- Left upright of the frame behind a lifting door's pane; a similar upright stands at the right.
- Datum in mm: x from the door's centre, y back from the pane's front, z from the bench.
- Door frame: outer edge x = -690, z 182 to 925; window from x = -555.
- Pane: bonded with tape whose rear face is at y = 6.
- Cabinet: front at y = 30, with a 6 mm foam seal to be squeezed by a third.
- Cross rails join at z 182 to 262 and 810 to 925.
- Hinge arm: lies on the rear face, M5 screws at x = -623, z = 500, 675 and 850.
- Magnet: 15 mm across, on the rear face at x = -682, z = 200.
- Load: 50 N at the handle, z = 216, at worst all on this side.
- Open, the 16 kg door needs 57 of the gas springs' 71 N m.
- Indoors, wiped with 70% ethanol; 150 a year.

Weight decides the material. This tube in steel would be 2.9 kg heavier. With its centre 0.39 m ahead of the hinge, two such stiles would add 2 x 2.9 x 9.81 x 0.39 = 22 N m, and the springs have only 14 N m to spare. So it is aluminium 6063-T6 tube, sawn to 743 mm, drilled, welded into the door frame and powder coated.

- **Section:** 135 mm reaches from the window to the outer edge. 20 mm of depth puts the rear face at y = 26, which leaves the seal 4 of its 6 mm.
- **Wall:** 2.5 mm. The handle's 50 N acts 284 mm below the lowest hinge screw: 14.2 N m on about 5200 mm³ is 2.7 MPa.
- **Hinge holes:** three of 7 mm, in the rear wall only, for M5 rivet nuts. A thread cut in the wall would have only 2.5/0.8 = 3 turns.
- **Corners:** square, so the tape and the rails meet flat faces.

The part in OpenSCAD (millimetres):

```openscad
// Left stile. The origin is the tube's centre, at x = -622.5, y = 16, z = 553.5 from the brief's datum; the axes point the same way.

$fn = 96;
eps = 0.01;

WIDTH = 1420;
TOP = 960;
NOSE_R = 35;
WINDOW_W = 1110;
SURROUND_T = 12;
HALF = WIDTH / 2;
TUBE = 40;
FRAME_X = HALF - SURROUND_T;
INNER_X = FRAME_X - TUBE;
BEAD = 4;
DOOR_T = 20;
DOOR_WALL = 2.5;
STILE_W = 135;
DOOR_FRAME_Z = [182, TOP - NOSE_R];
HINGE_X = INNER_X - BEAD - 2;
HINGE_SCREW_X = HINGE_X - 29;
HINGE_SCREW_Z = [500, 675, 850];
HINGE_NUT_D = 7;

side = -1;
STILE_X = side * (WINDOW_W + STILE_W) / 2;
STILE_Z = (DOOR_FRAME_Z[0] + DOOR_FRAME_Z[1]) / 2;

module box_tube(w, h, length, wall) {
    linear_extrude(length, center = true)
        difference() {
            square([w, h], center = true);
            square([w - 2 * wall, h - 2 * wall], center = true);
        }
}

difference() {
    box_tube(STILE_W, DOOR_T, DOOR_FRAME_Z[1] - DOOR_FRAME_Z[0], DOOR_WALL);

    // Hinge nuts, through the rear wall only
    for (z = HINGE_SCREW_Z)
        translate([side * HINGE_SCREW_X - STILE_X, DOOR_T / 2, z - STILE_Z])
            rotate([-90, 0, 0])
                translate([0, 0, -DOOR_WALL - eps])
                    cylinder(d = HINGE_NUT_D, h = DOOR_WALL + 2 * eps);
}
```
